A floor robot's laser scanner needs a cap that shields it, lets it see nearly all round and trips a switch when furniture catches it from ahead. Heights are from the floor, distances from the scanner's axis. The turning head is 60 mm across, ends at 92.5 and looks out between 79.5 and 86.5; the robot must pass under 110 mm. The lid has an 88 mm hole. The deck, 73 to 75 high, has an 85 mm hole, lengthened by 1.2 mm rearward, and three slots at radius 49, at 60° to each side of straight ahead and straight behind. They are 4.6 mm wide, allow 1.2 mm of rearward travel, and widen to 6.6 mm above height 74.2. A return spring, 3.6 mm across and 14.5 long, starts 54 mm behind the axis at height 70.6 and ends against a tongue of the deck, 3 mm wide and 1.6 mm thick, which hangs down to 69. The switch's plunger meets the cap 54 mm behind and 14 mm left, at height 66.6. The robot pushes with up to 34 N; yearly need, 300,000.

Three posts carry the roof, because every post blinds the laser. Two are 4.5 mm wide and the rear one 8 mm, which hides about 26° of the circle. The windows between them run from 78.5 to 87 mm, just past the beam's band. At 34 N each post takes 11 N over 8.5 mm of height, about 48 N mm, which stresses the narrow ones below 10 MPa.

The roof ends at 96 mm, with 1.5 mm of air over the head. Below, a flange lies under the deck. Its three 4.4 mm studs stand in the slots and end at 74.2 mm, where screws with washers hang the cap with 0.2 mm of play. A tail behind holds the spring in a trough, and a paddle beside it meets the switch.

The cap is moulded in ABS. Its sides taper by 2°, so core and cavity meet in the windows and the mould needs no slides.

The part in FreeCAD (millimetres):

```python
"""Turret cap."""

import math

import FreeCAD as App
import Part
from FreeCAD import Vector

WALL = 2
PLAY = 0.2
DRAFT, RIB_DRAFT = 1, 0.5
SMALL_BOSS_D = 4.6
SMALL_PILOT_D = 1.75
DECK_Z = 73
TURRET_D = 80
TURRET_Z = 87
TURRET_TOP = 96
TURRET_SILL = 78.5
TURRET_POSTS = ((52, 4.5), (-52, 4.5), (180, 8))  # bearing, width
TURRET_SCREWS_R, TURRET_SCREW_BEARINGS, TURRET_SEAT_Z = 49, (60, -60, 180), 74.2
TURRET_TAIL, TURRET_SPRING_Z, TURRET_SWITCH_AT = 54, 70.6, (14, 66.6)  # from the axis to the spring's seat; the switch's x and z
LATCH_SPRING = (9.5, 24, 3.4, 6.9)
LATCH_COIL = (3.6, 2.9)


def polygon(points):
    """An upright face through the points (x, z). A point's third value is the radius of its corner. The first corner is sharp."""
    corners = [Vector(p[0], 0, p[1]) for p in points]
    count = len(points)
    edges, last = [], corners[0]
    for i in range(1, count + 1):
        point, corner = points[i % count], corners[i % count]
        if len(point) > 2:
            radius = point[2]
            back = (corners[i - 1] - corner).normalize()
            on = (corners[(i + 1) % count] - corner).normalize()
            half = back.getAngle(on) / 2
            start = corner + back * (radius / math.tan(half))
            end = corner + on * (radius / math.tan(half))
            middle = corner + (back + on).normalize() * (radius / math.sin(half) - radius)
            edges.append(Part.LineSegment(last, start).toShape())
            edges.append(Part.Arc(start, middle, end).toShape())
            last = end
        else:
            edges.append(Part.LineSegment(last, corner).toShape())
            last = corner
    return Part.Face(Part.Wire(edges))


def box(x0, x1, y0, y1, z0, z1):
    return Part.makeBox(x1 - x0, y1 - y0, z1 - z0, Vector(x0, y0, z0))


def ahead(r, bearing, z=0):
    angle = math.radians(bearing - 90)
    return Vector(r * math.cos(angle), r * math.sin(angle), z)


def tapered(x0, x1, y0, y1, start, end, draft=DRAFT):
    """A block from start down to end. It shrinks on the way by the draft."""
    d = lean(start - end, draft)
    wedge = Part.makeWedge(x0 + d, end, -y1 + d, -y1, x0, x1 - d, start, -y0 - d, -y0, x1)
    return wedge.rotated(Vector(0, 0, 0), Vector(1, 0, 0), 90)


def turned(profile):
    """The profile (radius, height), revolved about an upright axis."""
    return polygon(profile).revolve(Vector(0, 0, 0), Vector(0, 0, 1), 360)


def lean(height, angle):
    return height * math.tan(math.radians(angle))


def on_bearing(shape, bearing):
    """Turns what is drawn straight ahead round the scanner's axis."""
    return shape.rotated(Vector(0, 0, 0), Vector(0, 0, 1), bearing)


SLIDING_POST_D, LATCH_SPRING_LENGTH = SMALL_BOSS_D - PLAY, LATCH_SPRING[1] - LATCH_SPRING[0]


def make_turret_cap():
    """A cap on three posts. It hangs under the deck on three washers and slides back against a spring: a knock on it trips a switch."""
    r, top = TURRET_D / 2, DECK_Z - PLAY
    flange, trough = top - WALL, LATCH_COIL[0] / 2 + 0.15
    switch_x = TURRET_SWITCH_AT[0]
    tail_end = TURRET_TAIL + LATCH_SPRING_LENGTH + 2
    outside = turned([(0, flange), (r + lean(TURRET_Z - flange, 2), flange), (r - lean(TURRET_TOP - TURRET_Z, 2), TURRET_TOP, 2.5), (0, TURRET_TOP)])

    cap = outside.common(Part.makeCylinder(TURRET_D, TURRET_TOP - TURRET_Z, Vector(0, 0, TURRET_Z)))
    cap = cap.cut(turned([(0, TURRET_Z), (r - WALL, TURRET_Z), (r - WALL - 0.3, TURRET_TOP - WALL, 0.8), (0, TURRET_TOP - WALL)]))
    for b, w in TURRET_POSTS:
        post = tapered(-w / 2, w / 2, -r - 3, 3.4 - r, TURRET_TOP - 1, flange, RIB_DRAFT)
        cap = cap.fuse(on_bearing(post, b).common(outside))
    cap = cap.fuse(turned([(r + 0.35, flange), (r + 4, flange), (r + 4, top), (r + 2.1, top), (r + 1.9, TURRET_SILL, 0.6), (r + 0.2, TURRET_SILL)]))

    # Lugs, the spring's trough and the paddle for the switch
    lug = box(-4, 4, -TURRET_SCREWS_R - 4, -r - 2, flange, top)
    lug = lug.makeFillet(1.5, [e for e in lug.Edges if e.BoundBox.ZLength > 1])
    pads = [on_bearing(lug, b) for b in TURRET_SCREW_BEARINGS]
    pads.append(box(-trough - 1.6, trough + 1.6, TURRET_SCREWS_R, tail_end + 1.6, flange, top))
    paddle = Part.makePolygon([
        Vector(0, r + 2, flange),
        Vector(switch_x + 3, r - 0.5, flange),
        Vector(switch_x + 3, TURRET_TAIL, flange),
        Vector(0, TURRET_TAIL, flange),
        Vector(0, r + 2, flange),
    ])
    pads.append(Part.Face(paddle).extrude(Vector(0, 0, top - flange)))
    pads.append(tapered(-trough - 1.6, trough + 1.6, TURRET_TAIL - 1.6, tail_end + 1.6, flange, TURRET_SPRING_Z - trough - 1.4))
    pads.append(tapered(switch_x - 3, switch_x + 3, TURRET_TAIL - 1.8, TURRET_TAIL + 0.03, flange, TURRET_SWITCH_AT[1] - 1.5, RIB_DRAFT))
    for b in TURRET_SCREW_BEARINGS:
        pads.append(Part.makeCone(SMALL_BOSS_D / 2, SMALL_BOSS_D / 2 + lean(4.5, RIB_DRAFT), 4.5, ahead(TURRET_SCREWS_R, b, flange - 4.5)))
        pads.append(Part.makeCylinder(SLIDING_POST_D / 2, TURRET_SEAT_Z - top, ahead(TURRET_SCREWS_R, b, top)))
    for pad in pads:
        cap = cap.fuse(pad)
    cap = cap.removeSplitter()

    cap = cap.cut(tapered(-trough, trough, TURRET_TAIL, tail_end, top, TURRET_SPRING_Z - trough, RIB_DRAFT))
    hole_end = flange - 3.3
    depth = TURRET_SEAT_Z - hole_end
    for b in TURRET_SCREW_BEARINGS:
        cap = cap.cut(Part.makeCone(SMALL_PILOT_D / 2 - lean(depth, RIB_DRAFT), SMALL_PILOT_D / 2, depth, ahead(TURRET_SCREWS_R, b, hole_end)))
    return cap.removeSplitter()


result = make_turret_cap()
Part.show(result)
```
